- The back half of a robot's screen head; it covers the electronics and carries two aerials.
- Datum: the nodding axis, y to the rear, z up.
- Front half: its back face is at y = -17.25, 226 wide from z = -21 to 126, with 7 mm corners. Pilot holes for 2.2 mm tapping screws at x = ±108, z = -10, 52 and 114.
- Contents reach y = 14.3 and give off about 5 W.
- Neck: a 20 mm post comes up from below through the axis. The head nods 22° each way round it. The drive for this is rated at 0.3 N m and stalls at 1.5 N m.
- Aerials: one on each side at y = -7, z = 94. Threaded base 6.35 mm, 8 long, with a nut inside; its seat at x = ±112.4. They are set by hand.
- Visible at fairs, touched by visitors. 200 a year.

A rounded hollow with screw posts, pads and vents would need a costly mould for 200 a year. Printed in PA12 and painted, it needs none.

The wall is 2 mm. From the front half's outline the shell tapers to about 160 x 99 at y = 24, which leaves 7.7 mm behind the contents. Six posts run from front to back, with deep wells for short screws driven from behind.

The neck slot is 22 wide and ends at y = 21. At 22° the post's rear edge reaches 21 × tan 22° + 10 / cos 22° = 19.3 at the shell's underside, so 1.7 mm stay free. The post clears, but a finger does not: nodded the other way, the gap behind the post opens to 21 - (10 / cos 22° - 21 × tan 22°) = 18.7 mm, and a visitor's finger in it is squeezed with up to 1.5 N m / 0.021 m = 71 N when the drive stalls. The post needs this slot, so the drive's designer is asked to limit the torque to the rated 0.3 N m, which leaves 14 N. That still carries the head: at about 0.7 kg, with its centre some 50 mm above the axis and 10 mm before it, it needs 0.7 × 9.81 × (0.050 × sin 22° + 0.010 × cos 22°) = 0.19 N m. Without this limit the head must not nod among visitors.

At each aerial the wall grows to a 2.8 mm pad with a 6.5 mm hole. The outside is cut flat there, so that the base seats squarely, and the flat runs out to the back. Thirteen upright slots, 26 x 3, let the warmth out.

The part in build123d (millimetres):

```python
"""Head shell."""

import functools
from build123d import *

X = Vector(1, 0, 0)
Y = Vector(0, 1, 0)
SIDES = (-1, 1)
PLATE = 3
CLEAR = {2: 2.4, 2.5: 2.9, 3: 3.4, 4: 4.5, 5: 5.5}  # ISO 273 medium clearance holes
SERVO_W = 28.5
NECK_D = 20
HEAD_W = 226
HEAD_Z = (-21, 126)
HEAD_R = 7
HEAD_WALL = 2
FRAME_BACK = -SERVO_W / 2
HEAD_SEAM = FRAME_BACK - PLATE
HEAD_ROWS = [(-8, 225.6, -20.8, 125.6, 7), (0, 223.6, -20.6, 123, 9), (10, 215, -20.2, 115, 14), (18, 196, -19.8, 102, 19), (24, 160, -19.4, 80, 22)]  # y, width, z0, z1, corner
SHELL_SCREWS = [(x, z) for x in (-108, 108) for z in (-10, 52, 114)]
ANTENNA_AT = (-7, 94)
ANTENNA_SEAT_X, ANTENNA_PAD_X, NECK_SLOT_END, HEAD_BACK_R = 112.4, 109.6, 21, 0.8
ANTENNA_HOLE = 6.5  # RP-SMA bulkhead, 1/4-36
BASE = (Align.CENTER, Align.CENTER, Align.MIN)
CUT = Mode.SUBTRACT


def bosses(d, points, way, length, mode=Mode.ADD):
    with Locations(*[Plane(Vector(p), z_dir=way) for p in points]):
        Cylinder(d / 2, length, align=BASE, mode=mode)


def cones(d0, d1, points, way, length, mode=Mode.ADD):
    with Locations(*[Plane(Vector(p), z_dir=way) for p in points]):
        Cone(d0 / 2, d1 / 2, length, align=BASE, mode=mode)


def holes(d, points, way, depth):
    bosses(d, points, way, depth, CUT)


def across(y):
    """The plane y = constant, with the robot's x and z as its own x and y; it faces forward."""
    return Plane((0, y, 0), x_dir=X, z_dir=-Y)


def head_body(less):
    """The rear shell's outside, or with less its inside."""
    with BuildPart() as body:
        sections = []
        for k, (y, wide, z0, z1, r) in enumerate([(HEAD_SEAM, HEAD_W, *HEAD_Z, HEAD_R), *HEAD_ROWS]):
            with BuildSketch(across(y - less * (k / len(HEAD_ROWS)) ** 2), mode=Mode.PRIVATE) as section:
                with Locations((0, (z0 + z1) / 2)):
                    RectangleRounded(wide - 2 * less, z1 - z0 - 2 * less, r - less)
            sections.append(section.sketch)
        loft(sections[:2], ruled=True)
        loft(sections[1:])
        fillet(body.faces().sort_by(Axis.Y)[-1].edges(), HEAD_BACK_R)
    return body.part


def head_room():
    """The shell's hollow, between its screw posts and antenna pads."""
    back = HEAD_ROWS[-1][0]
    with BuildPart() as room:
        add(head_body(HEAD_WALL))
        cones(8, 9.6, [(x, HEAD_SEAM, z) for x, z in SHELL_SCREWS], Y, back - HEAD_SEAM, CUT)
        for s in SIDES:
            with BuildSketch(across(ANTENNA_AT[0] - 6)):
                with Locations((s * (ANTENNA_PAD_X + 5), ANTENNA_AT[1])):
                    Rectangle(10, 13)
            extrude(amount=-back, taper=-0.6, mode=CUT)
    return room.part


def neck_slot():
    """The post swings in this. A finger fits behind it, so the drive must be limited to 0.3 N m."""
    with BuildPart() as slot:
        with BuildSketch(Plane.XY.offset(HEAD_Z[0] - 1)) as outline:
            half = NECK_D / 2 + 1
            Polygon((-half - 0.6, HEAD_SEAM), (half + 0.6, HEAD_SEAM), (half, NECK_SLOT_END), (-half, NECK_SLOT_END), align=None)
            fillet(outline.vertices().group_by(Axis.Y)[-1], half - 2)
        extrude(amount=8)
    return slot.part


def shell_openings():
    """Vents and screw wells, which open to the back."""
    back = HEAD_ROWS[-1][0]
    with BuildPart() as openings:
        cones(4.8, 6.2, [(x, HEAD_SEAM + 3, z) for x, z in SHELL_SCREWS], Y, back - HEAD_SEAM)
        bosses(CLEAR[2], [(x, HEAD_SEAM, z) for x, z in SHELL_SCREWS], Y, 3)
        with BuildSketch(across(back + 1)):
            with Locations((0, 56)):
                with GridLocations(8, 0, 13, 1):
                    SlotOverall(26, 3, rotation=90)
        extrude(amount=HEAD_WALL + 1)
    return openings.part


def antenna_flats():
    """Seats for the antennas, which run out toward the back."""
    with BuildPart() as flats:
        for s in SIDES:
            with BuildSketch(Plane.YZ.offset(s * ANTENNA_SEAT_X)):
                with Locations((ANTENNA_AT[0] + 20, ANTENNA_AT[1])):
                    SlotCenterToCenter(40, 10)
            extrude(amount=s * 3)
    return flats.part


@functools.cache
def make_head_shell():
    with BuildPart() as shell:
        add(head_body(0))
        for hollow in (head_room(), neck_slot(), shell_openings(), antenna_flats()):
            add(hollow, mode=CUT)
        for s in SIDES:
            holes(ANTENNA_HOLE, [(s * ANTENNA_SEAT_X, *ANTENNA_AT)], X * -s, ANTENNA_SEAT_X - ANTENNA_PAD_X + 0.3)
    return shell.part


result = make_head_shell()
```
